- Connects a strut between a biplane's wings to a wing rib. 1,200 a year, eight per aircraft.
- Datum: the wing's chord plane.
- At the foot there is a 2.2 mm wide space between the rib and a plywood cheek: a slot 18.2 mm along the chord, reaching from 11 mm above the datum to a round floor 7 mm below it. It is open towards the strut.
- The wing's skin lies up to 18 mm from the datum, and the lug passes through it.
- The strut is 4 mm plywood, flat against the lug's side, held by an M3 bolt 27 mm from the datum.
- Load: up to 143 N along the strut, push or pull.
- Outdoors, with engine vibration. The struts come off for transport; the lug stays in the wing.

The 2.2 mm space decides the thickness, and a flat 2 mm plate does the job, with 0.1 mm left for resin on each face. I laser-cut it from 5052-H32 aluminium, which doesn't rust and needs no coating, and tumble the edges.

The strut sits beside the lug, so its pull acts 3 mm off centre: 143 × 3 = 429 N·mm. At 18 mm width that bends the plate to about 36 MPa, well below yield. The 3.2 mm bolt hole leaves 7.4 mm on each side.

The foot reaches 7 mm below the chord plane, which puts 18 mm of its length in the pocket. It is potted there in epoxy, and two more 3.2 mm holes let the resin through to key it, so it doesn't rely on adhesion to aluminium alone. Both ends are fully rounded and have no corners to snag.

The part in CadQuery (millimetres):

```python
"""Strut lug."""

import cadquery as cq

THIN = 2
CLEAR = {2.2: 2.4, 3: 3.2, 4: 4.5, 5: 5.5, 6: 6.4}  # screw holes
LUG_Z = 27
LUG_W = 18
LUG_FOOT = 2

result = (
    cq.Workplane("XZ")
    .pushPoints([(0, (LUG_FOOT + LUG_Z) / 2)])
    .slot2D(LUG_Z - LUG_FOOT + LUG_W, LUG_W, 90)
    .pushPoints([(0, LUG_Z), (0, 7), (0, 0)])  # the lower holes key the epoxy
    .circle(CLEAR[3] / 2)
    .extrude(THIN / 2, both=True)
)
```
